The legs of a wheeled hoist are spread and closed by foot. This part turns the foot's push into the pull of two tie rods.

Seen from behind, with its pivot as datum:
- The pivot is a 10 mm shoulder screw with 8.5 mm free under its head.
- A fixed 10 mm post, 30 mm to the left, must stop the swing at 20 degrees each way.
- The tie rods' M8 studs sit 22 mm above and 22 mm below the pivot.
- An M12 spring plunger sits 29.7 mm to the right and 4.2 mm below. It holds three positions with about 5 N m.
- Two rubber grips, made for 12 × 8 mm flat bar and 38 mm deep, take the shoe. They belong one on each side, 80 to 150 mm above the pivot.

Assume a 500 N stamp at the end of a grip. Floors are dry. Volume is 50 a year.

All the interfaces lie in one plane, so one flat plate can do the whole job. I laser it from 8 mm S355. That suits the grips, leaves 0.5 mm of play under the pivot's head and gives the M8 and M12 threads 8 mm of depth. The threads are cut afterwards in a jig.

The lower part is 88 mm wide and holds the pivot hole, the studs, the plunger and a bowed slot, 10.3 mm wide at its ends and 13.1 mm in the middle, that runs on the stop post. The slot's ends limit the swing, so no separate stops are needed.

Two steep horns rise from it and end in 12 mm fingers that point level outwards. In the middle position, the middle of a grip is 95 mm to the side of the pivot and 114 mm above it, so treading on it with about 50 N overcomes the plunger. At either end of the swing, the raised grip, which has to be trodden down, keeps 50 mm, so about 100 N is enough from every position. With the grips only 49 mm out at the same height, it would keep just 7 mm and take about 700 N. If the fingers pointed inwards, the wider horns would pass under the grips and hit the rubber grips on the leg levers as the legs spread. A 500 N stamp at the grip's end, with the plate on its stop, bends a finger to about 150 MPa. The outline is symmetric, so spreading and closing feel alike.

The model, in FreeCAD:

```python
"""Pedal rocker. Treading on one horn spreads the legs, on the other closes them."""

import math
import FreeCAD as App
import Part
from FreeCAD import Vector

ROD = 8
PEDAL_PLATE = 8
ROCKER_ARM = 22
ROCKER_SWING = 20


def polar(radius, degrees):
    return radius * math.cos(math.radians(degrees)), radius * math.sin(math.radians(degrees))


def joined(arcs):
    """A face inside arcs (start, middle, end) and the straight lines between them."""
    edges = []
    for (start, middle, end), following in zip(arcs, arcs[1:] + arcs[:1]):
        if (end - start).Length > 1e-4:
            edges.append(Part.Arc(start, middle, end).toShape())
        if (following[0] - end).Length > 1e-4:
            edges.append(Part.LineSegment(end, following[0]).toShape())
    return Part.Face(Part.Wire(edges))


def outline(*corners):
    """A polygon of corners (u, v) or (u, v, radius)."""
    points, arcs = [Vector(c[0], c[1], 0) for c in corners], []
    for k, (p, corner) in enumerate(zip(points, corners)):
        radius = corner[2] if len(corner) > 2 else 0
        if not radius:
            arcs.append((p, p, p))
            continue
        a, b = (points[k - 1] - p).normalize(), (points[(k + 1) % len(points)] - p).normalize()
        half = a.getAngle(b) / 2
        leg = radius / math.tan(half)
        arcs.append((p + a * leg, p + (a + b).normalize() * (radius / math.sin(half) - radius), p + b * leg))
    return joined(arcs)


def belt(*circles):
    """The outline of a belt laid anticlockwise round circles (u, v, radius)."""
    normals = []
    for (u, v, r), (u2, v2, r2) in zip(circles, circles[1:] + circles[:1]):
        normals.append(math.atan2(v2 - v, u2 - u) - math.acos((r - r2) / math.hypot(u2 - u, v2 - v)))
    arcs = []
    for k, (u, v, r) in enumerate(circles):
        sweep = (normals[k] - normals[k - 1]) % math.tau
        arcs.append(tuple(Vector(u, v, 0) + Vector(*polar(r, math.degrees(normals[k - 1] + sweep * f)), 0) for f in (0, 0.5, 1)))
    return joined(arcs)


def symmetric(*half):
    """The corners of one half, followed by their mirror image in u = 0."""
    return [*half, *[(-c[0], *c[1:]) for c in reversed(half) if c[0]]]


ROCKER_STUDS = [(0, sign * ROCKER_ARM) for sign in (1, -1)]
ROCKER_STOP = 30


def plate_piece(sketch, thick, *holes):
    """A laser-cut plate with holes (diameter, x, y)."""
    plate = sketch.extrude(Vector(0, 0, thick))
    for d, x, y in holes:
        plate = plate.cut(Part.makeCylinder(d / 2, thick + 2, Vector(x, y, -1)))
    return plate


def finger_corners(root):
    """The outer corners of a plate's finger for a rubber tread."""
    x, y = root
    return [(x + 48, y - 6), (x + 48, y + 6)]


ROCKER_TREAD = (61, 114)  # level and outwards, so that the raised grip keeps its lever

half = [(44, -34, 16), (44, 22, 10), (38, 40, 20), (54, 108, 6), *finger_corners(ROCKER_TREAD), (38, 120, 10), (12, 40, 12)]
ends = [polar(ROCKER_STOP, 180 + a) for a in (-ROCKER_SWING, ROCKER_SWING)]
slot = belt((*ends[0], 5.15), (-ROCKER_STOP - 1, 0, 5.15), (*ends[1], 5.15))
plunger = (12, *polar(ROCKER_STOP, -8))

result = plate_piece(outline(*symmetric(*half)), PEDAL_PLATE, (10.3, 0, 0), plunger, *[(ROD, *p) for p in ROCKER_STUDS])
result = result.cut(slot.extrude(Vector(0, 0, PEDAL_PLATE + 2)).translated(Vector(0, 0, -1)))
Part.show(result)
```
